This fitting joins a drone's boom to a side arm that folds by hand. Origin on the boom's axis: x outward, y along the boom, z up.

- Boom: two bonded 25 mm tubes along y, ending at y = ±12.
- Arm: a tongue 15.8 thick, 17.8 over its bush flanges, on a 6 mm upright pin at (63, 10.5). It swings 90° toward +y, on to a 4 mm stop pin at (59, 25.5). Spread, it butts at x = 98.
- Locking sleeve: 1 in 10 taper, 27.2 across at x = 98, mouth at x = 83. Folded, its mouth bears at y = 30.5.
- Inboard: a deck lip at x = -55, with four M4 bolts on 26 (y) by 17 (z) round a 20.7 mm lead tube.
- Leads go to both booms and to the arm. A lamp with an M5 stud sits on top at x = 6.

Full thrust is 82 N upward at x = 405. Outdoors, in rain. 100 a year.

The thrust makes 82 × 0.405 = 33 N·m at the boom, and the joint must have no play, so I mill the fork from solid 6061-T6 and anodise it. At 100 a year a casting die wouldn't pay.

The body is a tee of 30 mm section. Sockets of 25.2 by 35 mm leave 0.1 of epoxy round each boom tube, and a pressed dowel sets the tube's angle. A stub reaches in to the lip and takes the four bolts in holes 12 deep.

The slot is 18 high, which leaves 6 mm ears. It opens at the fork's end and toward +y, where the arm swings, and its closed back ties the ears together. On that side the ears run out to y = 30.5 as a seat for the folded sleeve.

Beyond x = 80 the end is a cone for the sleeve. Pin holes and taper are finished before the slot is cut, while the metal is stiff. A 20 mm way along the boom and a stepped 21 and 17 mm port carry the leads.

CAD program (build123d, mm):

```python
"""Fold fork."""

from build123d import *

BOOM_X = 400
TUBE_D = 25
SOCKET_D, SOCKET_DEPTH = 25.2, 35  # 0.1 of epoxy all round the tube
LEAD_IN = 0.5
DOWEL, DOWEL_IN = (3, 6), 22  # a dowel from below clocks each tube while its epoxy cures, this far from the tube's end
DOWEL_FIT = DOWEL[0] - 0.02
FITTING, FITTING_ROUND, FITTING_FILLET = 30, 12, 8  # section of tees and forks, its edge radius, and the radius between branches
FORK_FLOOR, FORK_WAY, FORK_PORT, FORK_INLET = 12, 20, 17, 21  # the cable port is wider inboard of the boom
FORK_STUB_W, FORK_STUB_ROUND, FORK_BOLTS, FORK_BOLT_DEPTH = 35, 27, (26, 17), 12  # a stub reaches in to the deck's lip and takes four M4
FORK_END, FORK_ROUND_END, FORK_CORNER, FORK_EAR_X = 80, 38, 2, 54
FOLD_PIN = (63, 10.5)
FOLD_BUTT = 98
FORK_SLOT, FORK_THROAT, FORK_BACK = 18, 52, -9  # between the ears; x of the slot's floor and y of its round back
TAPER_D, TAPER = 27.2, 1 / 10  # at the butt
SLEEVE = (83, 125)
LAMP_X = 6
LAMP_THREAD = 5
FOLD_PIN_D = 6
STOP_PIN_D = 4
FORK_EAR_Y = FOLD_PIN[1] + SLEEVE[0] - FOLD_PIN[0]
FOLD_STOP = (sum(FOLD_PIN) - TUBE_D / 2 - STOP_PIN_D / 2, FORK_EAR_Y - 5)
FORK_REAMED = ((FOLD_PIN, FOLD_PIN_D + 0.02), (FOLD_STOP, STOP_PIN_D - 0.02))
DECK_EDGE_X = 345
FORK_STUB = BOOM_X - DECK_EDGE_X
SIDES = (-1, 1)
LOW, HIGH = (Align.CENTER, Align.CENTER, Align.MIN), (Align.CENTER, Align.CENTER, Align.MAX)
X = Vector(1, 0, 0)
Y = Vector(0, 1, 0)


def facing(point, way, toward=None):
    """A place at the point whose z is the way given, and whose x is toward."""
    return Plane(origin=point, z_dir=way, x_dir=toward).location


def square(width, length):
    return [(u * width / 2, v * length / 2) for u in SIDES for v in SIDES]


def taper_at(x):
    return TAPER_D + TAPER * (FOLD_BUTT - x)


def socket(depth, diameter=SOCKET_D):
    """A blind bore below z = 0 with a lead-in."""
    with BuildPart() as bore:
        Cylinder(diameter / 2, depth, align=HIGH)
        Cone(diameter / 2, diameter / 2 + LEAD_IN, LEAD_IN, align=HIGH)
    return bore.part


FORK_DOWELS = [way * (FORK_FLOOR + DOWEL_IN) for way in (Y, -Y)]


def tee_outline(half, reach, stub=0):
    """Plan of a fitting: a barrel along y, a branch along +x, and on a fork a stub along -x."""
    with BuildSketch() as plan:
        Rectangle(FITTING, 2 * half)
        Rectangle(reach, FITTING, align=(Align.MIN, Align.CENTER))
        if stub:
            Rectangle(stub, FORK_STUB_W, align=(Align.MAX, Align.CENTER))
        fillet([v for v in plan.vertices() if abs(abs(v.X) - FITTING / 2) < 0.1 and abs(v.Y) < half - 0.1], FITTING_FILLET)
    return plan.sketch


def rounded_tee(half, reach, stub=0):
    """The same with its long edges rounded. On a fork the rounding runs out on branch and stub, in the sweep of the cutter."""
    with BuildPart() as body:
        with BuildSketch() as plan:
            add(tee_outline(half, reach, stub))
            for way, run_out, width in ((1, FORK_ROUND_END, FITTING), (-1, FORK_STUB_ROUND, FORK_STUB_W)) if stub else ():
                wall = way * (run_out + FITTING_FILLET / 2)
                with Locations((wall + way * reach / 2, 0)):
                    Rectangle(reach, 2 * half)
                fillet([v for v in plan.vertices() if abs(v.X - wall) + abs(abs(v.Y) - width / 2) < 0.1], FITTING_FILLET / 2)
        extrude(amount=FITTING / 2, both=True)
        rims = body.edges().group_by(Axis.Z)
        fillet([e for e in rims[0] + rims[-1] if abs(e.center().Y) < half - 0.1 and abs(e.center().X) < reach - 0.1], FITTING_ROUND)
    return body.part


def fork_outline(end=FORK_END):
    """Plan of the fork: a tee whose ears reach out on the side to which the arm folds."""
    with BuildSketch() as plan:
        add(tee_outline(FORK_FLOOR + SOCKET_DEPTH, end, FORK_STUB))
        with Locations((FORK_EAR_X, 0)):
            Rectangle(end - FORK_EAR_X, FORK_EAR_Y, align=Align.MIN)
        corner = lambda y: [v for v in plan.vertices() if abs(v.X - FORK_EAR_X) + abs(v.Y - y) < 0.1]
        fillet(corner(FITTING / 2), FITTING_FILLET)
        fillet(corner(FORK_EAR_Y), FORK_CORNER)
    return plan.sketch


half = FORK_FLOOR + SOCKET_DEPTH
with BuildPart() as fork:
    extrude(fork_outline(), amount=FITTING / 2, both=True)
    add(rounded_tee(half, FORK_END + 1, FORK_STUB), mode=Mode.INTERSECT)
    with Locations(facing(X * FORK_END, X)):
        Cone(taper_at(FORK_END) / 2, TAPER_D / 2, FOLD_BUTT - FORK_END, align=LOW)
    chamfer(fork.edges().sort_by(Axis.X)[-1], LEAD_IN)
    with BuildSketch(Plane.YZ.offset(FORK_THROAT)):
        with Locations((FORK_BACK + FITTING, 0)):
            SlotOverall(2 * FITTING, FORK_SLOT)
    extrude(amount=FOLD_BUTT - FORK_THROAT, mode=Mode.SUBTRACT)
    with Locations(*[facing(way * half, way) for way in (Y, -Y)]):
        add(socket(SOCKET_DEPTH), mode=Mode.SUBTRACT)
    Cylinder(FORK_WAY / 2, 2 * half, rotation=(90, 0, 0), mode=Mode.SUBTRACT)
    with Locations(facing(-X * FORK_STUB, -X, Y)):
        CounterBoreHole(FORK_PORT / 2, FORK_INLET / 2, FORK_STUB, FORK_STUB + FORK_THROAT + 1)
        add(socket(LEAD_IN, FORK_INLET), mode=Mode.SUBTRACT)
        with Locations(*square(*FORK_BOLTS)):
            Hole(2, FORK_BOLT_DEPTH)  # M4
    for spot, diameter in FORK_REAMED:
        with Locations(spot):
            Hole(diameter / 2)
    with Locations((LAMP_X, 0)):
        Cylinder(LAMP_THREAD / 2, FITTING, align=LOW, mode=Mode.SUBTRACT)
    with Locations(*FORK_DOWELS):
        Cylinder(DOWEL_FIT / 2, FITTING, align=HIGH, mode=Mode.SUBTRACT)

result = fork.part
```
